A flat sheet-metal canopy, 2,510 mm wide and about 100 kg, hangs under a robot's boom on two cross members, one at each end. From a member's left end, its two M8 hanging screws come at 1,475 and 1,675 mm; each passes upright through a steel sleeve of 18 mm outside diameter. Seven rafters, 30 mm square, are welded to the member's side at 15, 520, 1,025, 1,440, 1,787, 2,148 and 2,495 mm, and 1 mm sheet covers the top flush. Weight alone gives 220 N m at the left screw. A swinging load may also press 500 N on the free left end. Needed: 80 a year.

The screws sit only 200 mm apart, so 1,475 mm stick out to the left and the section at that screw decides. The member has to be 30 mm high to lie flush with the rafters under the sheet, so strength must come from width: a 60 x 30 x 3 hollow section laid flat, sawn to 2,510 mm.

Each screw needs an 18 mm hole through the upper and the lower wall for its sleeve. That leaves a section modulus of about 3,300 mm³. The weight causes 67 N/mm² there, and 500 N on the end adds 738 N m, or some 222. The sum of about 290 N/mm² would yield S235, so the tube is S355.

Under its own load the free end sags about 9 mm, which a canopy can accept. The 60 mm width also leaves 21 mm of wall on either side of each sleeve.

The part in build123d (millimetres):

```python
"""Canopy beam."""

from build123d import *

X, Y, Z = Vector(1, 0, 0), Vector(0, 1, 0), Vector(0, 0, 1)
DOWN = (Align.CENTER, Align.CENTER, Align.MAX)


def on(origin, out=Z, x=None):
    """A place on a face: its z points out of the metal."""
    return Plane(origin, x_dir=x or (Y if abs(out.X) > 0.9 else X), z_dir=out).location


BOOM_X = 415
CANOPY = (2510, 2980)
CANOPY_X = -1160
CANOPY_BEAM = (60, 30, 3)
SLEEVE_D = 18
CANOPY_SCREW_X = (BOOM_X - 100, BOOM_X + 100)


def drill(places, d, depth):
    with Locations(*places):
        Cylinder(d / 2, depth, align=DOWN, mode=Mode.SUBTRACT)


def box_tube(size, length, *holes, corner=None):
    """Hollow section along z; holes: (places, diameter), through one wall."""
    w, h, wall = size
    corner = corner or 1.5 * wall
    with BuildPart() as part:
        with BuildSketch():
            RectangleRounded(w, h, corner)
            RectangleRounded(w - 2 * wall, h - 2 * wall, corner - wall, mode=Mode.SUBTRACT)
        extrude(amount=length)
        for places, d in holes:
            drill(places, d, wall)
    return part.part


result = box_tube(CANOPY_BEAM, CANOPY[0], ([on((0, side * CANOPY_BEAM[1] / 2, x - CANOPY_X), Y * side) for x in CANOPY_SCREW_X for side in (-1, 1)], SLEEVE_D))
```
